Each drive of a rescue boat bolts to the flat end of a hollow hull arm that holds the battery. This gasket keeps the sea out of that joint.
1. Aluminium end plate: 145.8 mm across, with a 95.4 mm pilot that enters the arm's 96 mm opening.
2. Eight bolts on a 124 mm circle at 15, 75, 105, 165, 195, 255, 285 and 350°, clockwise from starboard seen from astern. They pull the plate down onto nut heads 13 mm across and 1.9 mm high, which set the gap.
3. The arm's face is moulded plastic and may be 0.5 mm out of flat.
4. Partly or wholly under water in use; opened for battery service.
5. 600 a year.

An as-moulded face can't be sealed by an O-ring without machining, so the joint gets a flat gasket that follows it: closed-cell EPDM foam, which takes up little water.

The gap is fixed at 1.9 mm. Foam 3 mm thick is squeezed by 37% there, and where the face falls away by 0.5 mm it is still squeezed by 20%. A 2 mm sheet would not touch at such a spot.

The ring is 144 mm outside, just within the plate's rim, and 96 mm inside, level with the opening. Eight 13 mm holes let the nut heads through, so that metal meets metal and the bolts stay tight. Inside the holes 7.5 mm of foam runs unbroken round the opening, which keeps water out even if it creeps past a bolt.

A steel-rule die cuts it in one stroke. The bolt at 350° stands off the pattern, so the gasket shows which way it goes.

The part in CadQuery (millimetres):

```python
"""Arm gasket. Closed-cell EPDM foam between the arm's moulded end and its end plate, which lands on the rivet nuts' heads; drawn at its free thickness.
x points to starboard, y down and z forward, so the bolts' angles run clockwise seen from astern"""

import math
import cadquery as cq

TUNNEL_D = 96
GASKET_T, GASKET_SQUEEZED = 3, 1.9  # on the arms' ends
INSERT_M6 = (6, 9, 13, GASKET_SQUEEZED, 22)
BOLT_R, BOLT_ANGLES = 62, (15, 75, 105, 165, 195, 255, 285, 350)  # hold each end plate; the last stands off the pattern, so that it fits one way only
ARM_GASKET_D = 144


def ring_of(angles, r):
    return [(r * math.cos(math.radians(a)), r * math.sin(math.radians(a))) for a in angles]


result = (
    cq.Workplane("XY")
    .circle(ARM_GASKET_D / 2)
    .circle(TUNNEL_D / 2)
    .pushPoints(ring_of(BOLT_ANGLES, BOLT_R))
    .circle(INSERT_M6[2] / 2)
    .extrude(GASKET_T)
)
```
